The hand brake cable turns the caliper's shaft through this part. Its face toward the caliper is zero, and the shaft's axis is the centre.

The shaft ends in a 10 mm square, 3.6 mm long, followed by an M8 thread for a flange nut. The square stands 18° to the line from shaft to cable. The cable ends in a 13 mm ball with a 6 mm sleeve toward the wire. The ball's centre belongs 60.7 mm from the shaft and 16.55 mm behind zero, and the wire pulls across the arm with up to 600 N, leaning toward the shaft by 37° at rest and 25° at full swing. The ball must hook in by hand on the car and swivel as the arm swings 30°.

A return spring of 3.2 mm wire hooks in 28 mm out and 3.5 mm to the trailing side. At rest the trailing edge meets a stop 23 mm out and 11 mm off the centre line. Salt spray; 400,000 a year.

One strip of 4 mm S355MC from a progressive die, zinc plated, gives hub, arm and hook without a weld. This cold-forming grade bends on half its thickness, so it takes the 3.2 mm inside radius. At 4 mm it is thicker than the square is long, so the nut clamps the sheet against the shaft's shoulder and does not land on the square.

The arm is 26 mm wide where it leaves the hub. There the pull's share across the arm, 542 N at full swing, bends it with 542 N × 46.7 mm / 451 mm³ = 56 MPa. The wire also runs 14.55 mm behind the sheet's middle. So the 257 N along the arm bend the sheet flatwise with 257 N × 14.55 mm / 69 mm³ = 54 MPa, and the 542 N twist it with 542 N × 14.55 mm / 125 mm³ = 63 MPa. Together that makes √((56 + 54)² + 3 × 63²) = 155 MPa, under half of the steel's 355 MPa yield point. Further out it narrows to 18 mm.

Two 45° bends shift the arm back by 7.3 mm, and two 90° bends curl its end into a channel 10.5 mm wide inside. That puts the channel's middle at 7.3 + 4 + 5.25 = 16.55 mm, in line with the wire. The 13 mm ball cannot slip through the channel: it settles in rounded notches in both walls, which open toward the trailing side for hooking in, while the sleeve passes between the walls.

A 4.5 mm hole takes the spring's leg.

CAD program (FreeCAD, mm):

```python
"""Lever."""

from math import cos, radians, sin, sqrt
import FreeCAD as App
import Part
from FreeCAD import Vector

DRIVE_AF = 10
SHEET_T, BEND_R, K_FACTOR = 4, 3.2, 0.38
LEVER_ANGLE = -18
HUB_R, LEVER_TOP, LEVER_BOTTOM, NECK_BOTTOM = 14, 15, -11, -3
CRANK_AT, CRANK_ANGLE, CRANK = 39.5, 45, 7.3
HOOK_AT, CURL_AT, CURL_FLAT, HOOK_L = (60.7, 0.3), 64.2, 4.1, 15.7
HOOK_GAP = 2 * BEND_R + CURL_FLAT
NIPPLE_D = 13
SEAT_R = sqrt((NIPPLE_D / 2) ** 2 - (HOOK_GAP / 2) ** 2)
LEG_HOLE, LEVER_LEG = 4.5, (28, -3.5)


def allowance(angle, t=SHEET_T, radius=BEND_R):
    return radians(abs(angle)) * (radius + K_FACTOR * t)


def lever_stations():
    """Where the crank's two bends and the curl's two start along the flat blank."""
    angle, middle = radians(CRANK_ANGLE), BEND_R + SHEET_T / 2
    slope = (CRANK - 2 * middle * (1 - cos(angle))) / sin(angle)
    second = CRANK_AT + allowance(CRANK_ANGLE) + slope
    curl = second + allowance(CRANK_ANGLE) + CURL_AT - (CRANK_AT + 2 * middle * sin(angle) + slope * cos(angle))
    return CRANK_AT, second, curl, curl + allowance(90) + CURL_FLAT


def lever_bends():
    edges, angles = (LEVER_BOTTOM, NECK_BOTTOM, *[HOOK_AT[1] + SEAT_R] * 2), (CRANK_ANGLE, -CRANK_ANGLE, 90, 90)
    return [(start, (LEVER_TOP + edge) / 2, LEVER_TOP - edge, angle) for start, edge, angle in zip(lever_stations(), edges, angles)]


def lever_blank():
    first, second, curl, last = lever_stations()
    back = last + allowance(90)
    neck, seat, top = first + allowance(CRANK_ANGLE), CURL_AT - HOOK_AT[0] + SEAT_R, HOOK_AT[1] + SEAT_R
    hub_r = HUB_R + 0.5
    hub_y = LEVER_TOP - hub_r
    hub_end = sqrt(hub_r**2 - (LEVER_BOTTOM - hub_y) ** 2)

    # corners (x, y, radius)
    corners = [
        (hub_end, LEVER_BOTTOM, 8),
        (neck + 1.5, LEVER_BOTTOM, 2),
        (second - 1.5, NECK_BOTTOM, 2),
        (curl - seat, NECK_BOTTOM, 2),
        (curl - seat, top, SEAT_R),
        (back + seat, top, SEAT_R),
        (back + seat, NECK_BOTTOM, 3),
        (back + HOOK_L, NECK_BOTTOM, 4.5),
        (back + HOOK_L, 10, 6),
        (back + 3, LEVER_TOP, 6),
    ]
    hub_top = Vector(0, LEVER_TOP, 0)
    points = [Vector(x, y, 0) for x, y, _ in corners]
    hub = Part.Arc(hub_top, Vector(-hub_r, hub_y, 0), points[0]).toShape()
    outline = Part.Wire([hub, *Part.makePolygon(points + [hub_top]).Edges])
    blank = Part.Face(outline).extrude(Vector(0, 0, SHEET_T))
    for x, y, radius in corners:
        corner = Vector(x, y, SHEET_T / 2)
        edge = min(blank.Edges, key=lambda e: e.CenterOfMass.distanceToPoint(corner))
        blank = blank.makeFillet(radius, [edge])

    side = DRIVE_AF + 0.2
    drive = Part.makeBox(side, side, SHEET_T, Vector(-side / 2, -side / 2, 0))
    uprights = [e for e in drive.Edges if e.BoundBox.ZLength > SHEET_T / 2]
    drive = drive.makeFillet(0.5, uprights).rotated(Vector(0, 0, 0), Vector(0, 0, 1), -LEVER_ANGLE)
    leg_hole = Part.makeCylinder(LEG_HOLE / 2, SHEET_T, Vector(*LEVER_LEG, 0))
    return blank.cut(drive).cut(leg_hole)


t = SHEET_T
radius = BEND_R

sheet = lever_blank()
for start, middle, width, angle in reversed(lever_bends()):
    length = allowance(angle, t, radius)
    zone = Part.makeBox(length, width + 1, t + 2, Vector(start, middle - (width + 1) / 2, -1))
    pieces = sorted(sheet.cut(zone).Solids, key=lambda s: s.CenterOfMass.x)
    base, flap = pieces[0], pieces[-1]

    # the hinge runs along y, above the sheet for a bend up and below it for a bend down
    hinge_z, way = (t + radius, -1) if angle > 0 else (-radius, 1)
    hinge, axis = Vector(start, 0, hinge_z), Vector(0, way, 0)
    low, high = middle - width / 2, middle + width / 2
    section = Part.makePolygon([
        Vector(start, low, 0),
        Vector(start, high, 0),
        Vector(start, high, t),
        Vector(start, low, t),
        Vector(start, low, 0),
    ])
    bend = Part.Face(section).revolve(hinge, axis, abs(angle))
    flap = flap.translated(Vector(-length, 0, 0)).rotated(hinge, axis, abs(angle))
    sheet = bend.multiFuse([base, flap]).removeSplitter()

result = sheet
Part.show(result)
```
